This housing holds the lower end of a ball screw in a thrust leg and stands on a gear block. Heights count from the block's top face, on the screw's axis. The block has a 102 mm bore and M8 threads at 48 mm either way from the axis. Two taper roller bearings 31305 (62 outside, 18.25 wide) sit back to back between the screw's collar at 37.5 and a lock nut at −9. A square guide tube, milled to 78.9 mm, stands from 65 upward; it must line up with the screw and is held by M5 screws on three sides at 90. The screw pushes and pulls with 19.6 kN, at most 45; the tube carries no thrust. The leg works in rain; a 3 mm rubber seal, stretched round the tube and glued on the housing's top face, keeps it out of the joint. Twelve a year.

Between collar and nut there are 46.5 mm, and the bearings take 36.5. That leaves a web of 10 mm between their outer rings, and all thrust passes through it. Inside its rounded corner, each ring bears on a shoulder from 54 to 59 mm: 45,000 N / 444 mm² = 101 MPa, well within 6061-T6.

Push goes down through web and flange into the block; pull goes through four M8 screws in the 20 mm flange. A 10 mm spigot centres the housing in the bore.

The tube stands in a pocket 79 mm square and 50 deep, with a 1 mm lead-in. Round it is a collar 98 across. Its corners are cut by 14 mm, otherwise the M8 heads would have no room.

It is milled from a block in two main set-ups: spigot with lower seat, and pocket with upper seat. The lower seat is then true to the spigot, and the upper one to the pocket. But the screw runs in both, so it lines up with the tube only if the seats are in line too: before the second is finished, the first is centred under the spindle with a dial gauge, within 0.01 mm. Anodising protects it.

The part in build123d (millimetres):

```python
"""Bearing housing. Carries the screw's two taper rollers back to back; the tube stands in its collar.

z counts from the leg's lower joint, so the block's top face lies at 235.
"""

import math
from build123d import *

def sin(degrees):
    return math.sin(math.radians(degrees))


def cos(degrees):
    return math.cos(math.radians(degrees))


def polar(radius, angle):
    return radius * cos(angle), radius * sin(angle)


def corners(x, y=None):
    y = x if y is None else y
    return [(x, y), (-x, y), (-x, -y), (x, -y)]


CLEARANCE = {3: 3.4, 4: 4.5, 5: 5.5, 6: 6.6, 8: 9, 10: 11, 12: 13.5, 16: 17.5, 20: 22}
COUNTERBORE = {4: 8, 5: 10, 6: 11, 8: 15, 10: 18, 12: 20}
DRILL_POINT = 140
PILOT = 0.06  # play of a spigot
PRESS = 0.04  # interference of a press fit
BLOCK_W = 116
BLOCK_TOP = 235
BLOCK_BORE = 102
BLOCK_CORNER = 8
BLOCK_BOLTS = corners(48)
LOWER_SEAT, UPPER_SEAT = 244.25, 254.25  # the backs of the two outer rings
HOUSING_FLANGE, HOUSING_SPIGOT, COLLAR_W, COLLAR_CUT, COLLAR_TOP = 20, 10, 98, 14, 350
TUBE_Z = 300
TUBE_PILOT = 79
TUBE_LEAD_IN = 1
TUBE_SEAT_R = 6
STRIP_SIDES = (0, 90, 180)
TAPER_OD = 62  # outside diameter


def level(z, up=1):
    """A face at height z that looks up or down; x stays x."""
    return Plane((0, 0, z), x_dir=(1, 0, 0), z_dir=(0, 0, up))


def outline(points, rounded=True):
    """A face through corners (x, y); a third number rounds that corner, or chamfers it."""
    edges, path = [], []
    for before, here, after in zip([points[-1], *points], points, [*points[1:], points[0]]):
        corner = Vector(*here[:2])
        back, on = (Vector(*before[:2]) - corner).normalized(), (Vector(*after[:2]) - corner).normalized()
        size = here[2] if len(here) > 2 else 0
        half = back.get_angle(on) / 2
        reach = size * cos(half) / sin(half) if rounded else size
        middle = corner + (back + on).normalized() * (size / sin(half) - size) if size and rounded else None
        path.append((corner + back * reach, middle, corner + on * reach))
    for (start, middle, end), following in zip(path, [*path[1:], path[0]]):
        if (end - start).length > 1e-6:
            edges.append(Edge.make_line(start, end) if middle is None else Edge.make_three_point_arc(start, middle, end))
        if (following[0] - end).length > 1e-6:
            edges.append(Edge.make_line(end, following[0]))
    face = Face(Wire(edges))
    return face if face.normal_at().Z > 0 else -face


def panel(size, radius, grow=0):
    return outline([(*p, radius + grow) for p in corners(size[0] / 2 + grow, size[1] / 2 + grow)])


def half_section(*points):
    """The section of a turned piece through (diameter, z); a third number chamfers that corner."""
    return Plane.XZ * outline([(p[0] / 2, *p[1:]) for p in points], rounded=False)


def cut_holes(face, points, *steps, point=False, lead_in=0, angle=DRILL_POINT):
    """Holes into a face, each through the steps (diameter, depth), with the drill's point and a chamfer at the mouth if asked."""
    shape, top = [(0, 0)], 0
    for d, depth in steps:
        shape += [(d, -top), (d, -depth)]
        top = depth
    if lead_in:
        shape[1:2] = [(steps[0][0] + 2 * lead_in, 0), (steps[0][0], -lead_in)]
    cutter = Solid.revolve(half_section(*shape, (0, -top - point * steps[-1][0] / 2 * cos(angle / 2) / sin(angle / 2))), 360, Axis.Z)
    add([cutter.moved(face.location * Pos(*p)) for p in points], mode=Mode.SUBTRACT)


def bolt_holes(face, points, size, depth, sunk=0):
    """Clearance holes, counterbored to the depth sunk."""
    cut_holes(face, points, *([(COUNTERBORE[size], sunk)] if sunk else []), (CLEARANCE[size], depth))


COLLAR_SCREW_Z = (TUBE_Z + COLLAR_TOP) / 2


def flank(angle, width):
    """A side of a square about the leg's axis; its y runs along the leg."""
    return Plane((*polar(width / 2, angle), 0), x_dir=(*polar(1, angle + 90), 0), z_dir=(*polar(1, angle), 0))


def tube_seat(width, floor, mouth, screw_z):
    """Cuts the pocket for one end of the tube, with its lead-in, and the holes for its three screws."""
    face = level(mouth, math.copysign(1, mouth - floor))
    extrude(face * panel((TUBE_PILOT, TUBE_PILOT), TUBE_SEAT_R), -abs(mouth - floor), mode=Mode.SUBTRACT)
    extrude(face.offset(-TUBE_LEAD_IN) * panel((TUBE_PILOT, TUBE_PILOT), TUBE_SEAT_R), TUBE_LEAD_IN, taper=-45, mode=Mode.SUBTRACT)
    for angle in STRIP_SIDES:
        bolt_holes(flank(angle, width), [(0, screw_z)], 5, (width - TUBE_PILOT) / 2)


def collar_outline():
    return outline([(x, y, COLLAR_CUT) for x, y in corners(COLLAR_W / 2)], rounded=False)


low = BLOCK_TOP - HOUSING_SPIGOT
with BuildPart() as housing:
    revolve(half_section((0, low), (BLOCK_BORE - PILOT, low, 1), (BLOCK_BORE - PILOT, BLOCK_TOP), (0, BLOCK_TOP)), Axis.Z)
    with BuildSketch(level(BLOCK_TOP)):
        RectangleRounded(BLOCK_W, BLOCK_W, BLOCK_CORNER / 2)
    extrude(amount=HOUSING_FLANGE)
    extrude(level(BLOCK_TOP) * collar_outline(), COLLAR_TOP - BLOCK_TOP)
    tube_seat(COLLAR_W, TUBE_Z, COLLAR_TOP, COLLAR_SCREW_Z)
    cut_holes(level(TUBE_Z), [(0, 0)], (TAPER_OD - PRESS, TUBE_Z - UPPER_SEAT), (TAPER_OD - 8, TUBE_Z - LOWER_SEAT), lead_in=0.5)
    cut_holes(level(low, -1), [(0, 0)], (TAPER_OD - PRESS, LOWER_SEAT - low), lead_in=0.5)
    bolt_holes(level(BLOCK_TOP + HOUSING_FLANGE), BLOCK_BOLTS, 8, HOUSING_FLANGE)

result = housing.part
```
